Elevator and rudder of a model glider are foam, and each needs a lever for its control rod. The same piece must fit both.

- The foam is 5.9 mm thick at the lever, and is squeezed to 5.5 mm between lever and plate. Datum: the hinge line, midway through the foam.
- The rod's pin is 1.6 mm across and must lie square below the hinge line: 20 mm from it on the elevator, 16.75 mm on the rudder. The pin tilts slightly as the surface moves.
- The rod's fork has a 2.2 mm slot.
- Foam near the hinge is too thin to grip. Fixing is centred 14 mm behind the hinge, through a slot 6.2 x 1.7 mm.
- On the far side lies a plate 1 mm thick, with an opening 6.3 mm long to catch on.
- Rod force 14 N if the servo stalls.
- 24,000 a year.

The lever has to snap through foam and stay there, so it is nylon, injection moulded, tough enough for sprung barbs.

The blade is 1.5 mm thick, which runs freely in the 2.2 mm fork. It leans forward from its base to bring the pin under the hinge line. Three holes lie 10.5, 14 and 17.25 mm from the foam's face. With half the squeezed foam's thickness added, the outer two give the 16.75 and 20 mm levers; the inner one is spare, for more throw. At 1.9 mm they let the pin tilt.

A 14 x 9 mm base spreads the rod's load over the foam. Two prongs, each 1.6 mm thick, pass through it. Their barbs stand out 0.6 mm and catch behind the plate, 6.5 mm from the base. The prongs bend inward to pass the plate's opening, and sloped tips lead them in.

The part in CadQuery (millimetres):

```python
"""Tail horn. The origin lies on the squeezed foam's face, 2.75 mm below the hinge line; x runs to the rear, z up through the foam."""

import cadquery as cq

TAPER = 0.7  # draft of the injection mouldings, degrees
SIDE = "XZ"  # side view: x, z; its own z is -y
HORN_THICK, HORN_HOLE, HORN_BASE, HORN_BASE_X, TANG, PRONG, BARB = 1.5, 1.9, (14, 9, 1.2), 14, 6, 1.6, 0.6
TAIL_HORN_HOLES, TAIL_GRIP = (10.5, 14, 17.25), 5.5
BACKPLATE = (13, 11, 1)


def about(middle, size):
    return middle - size / 2, middle + size / 2


holes = TAIL_HORN_HOLES
grip = TAIL_GRIP

tip, nose, (front, rear), catch = holes[-1] + 2.4, 2.4, about(HORN_BASE_X, HORN_BASE[0]), grip + BACKPLATE[2]
inner, outer = TANG / 2 - PRONG, TANG / 2
prong = [(inner, -0.5), (outer, -0.5), (outer, catch), (outer + BARB, catch), (outer + BARB, catch + 0.4), (outer - 0.4, catch + 2.2), (inner, catch + 2.2)]

blade = (
    cq.Workplane(SIDE)
    .polyline([(front + 1, -0.5), (-nose, 1.2 - holes[0]), (-nose, -tip), (nose, -tip), (rear - 1, -HORN_BASE[2] - 1), (rear - 1, -0.5)])
    .close()
    .extrude(HORN_THICK / 2, both=True)
    .edges("|Y")
    .edges("<Z")
    .fillet(1.8)
)
blade = blade.cut(
    cq.Workplane(SIDE)
    .pushPoints([(0, -z) for z in holes])
    .circle(HORN_HOLE / 2)
    .extrude(HORN_THICK, both=True)
)

piece = blade
for way in (-1, 1):
    piece = piece.union(
        cq.Workplane(SIDE)
        .polyline([(HORN_BASE_X + way * x, z) for x, z in prong])
        .close()
        .extrude(HORN_THICK / 2, both=True)
    )

base_height = HORN_BASE[2] + 0.05
base = (
    cq.Workplane(SIDE)
    .center(HORN_BASE_X, -base_height / 2)
    .rect(HORN_BASE[0], base_height)
    .extrude(HORN_BASE[1] / 2, both=True, taper=TAPER)
)

result = piece.union(base)
```
